A sealed, water-filled heat-pipe column needs a lower end that takes 100 W straight from a processor lid, 31 to 38 mm square, and passes the lid's clamping force of up to 350 N. Heights count from the lid: on the axis a tube, 25 mm outside and 22.6 inside, ends at 2 mm and must be centred and joined gas-tight, while a clamp plate lies with its underside at 3.1 mm, has a 25.2 mm bore that opens to 26.8 underneath, and needs 0.1 mm of solder below it. The joined column passes a furnace at 900 °C in gas that contains hydrogen and later sees 12 bar inside; 50,000 are needed a year.

Heat comes first, so this is copper, and oxygen-free, because hydrogen in the furnace would embrittle the ordinary grade. A 38 mm square covers the largest lid, apart from its 2 mm corner radii.

The plate is 3 mm thick, blanked from slightly heavier strip. A seat of 25.2 mm, milled 1 mm deep, centres the tube with 0.1 mm a side and leaves a 2 mm floor. At 12 bar that floor sees 0.75 x 1.2 x 12.6² / 2² = 36 MPa across the seat, close to the yield of annealed copper, so its flatness under pressure is to be tested.

Four pips, 3 mm across and 0.1 mm high, hold the clamp plate off by the solder gap. On a 22 mm square their inner edges lie 14.1 mm from the axis, outside the plate's chamfer at 13.4, so they bear on flat metal. The press forms them with the blank.

The contact face is fly-cut after the furnace, which removes the extra strip and any warping.

The part in build123d (millimetres):

```python
"""Foot."""

from build123d import *

GAP = 0.1  # a side round the column, which is welded in, and for the solder under the base
COLUMN_D = 25
FOOT_SIDE, FOOT_T, FOOT_R, FLOOR_T = 38, 3, 2, 2  # covers the processor's lid
PIP_D, PIP_PITCH = 3, 22
SEAT_D = COLUMN_D + 2 * GAP
UPRIGHT = (Align.CENTER, Align.CENTER, Align.MIN)

# The column's floor: it lies on the processor, and the base bears on its back
with BuildPart() as foot:
    with BuildSketch():
        RectangleRounded(FOOT_SIDE, FOOT_SIDE, FOOT_R)
    extrude(amount=FOOT_T)
    with Locations((0, 0, FOOT_T)):
        Hole(SEAT_D / 2, FOOT_T - FLOOR_T)
        with GridLocations(PIP_PITCH, PIP_PITCH, 2, 2):
            Cylinder(PIP_D / 2, GAP, align=UPRIGHT)  # pips keep the solder gap under the base

result = foot.part
```
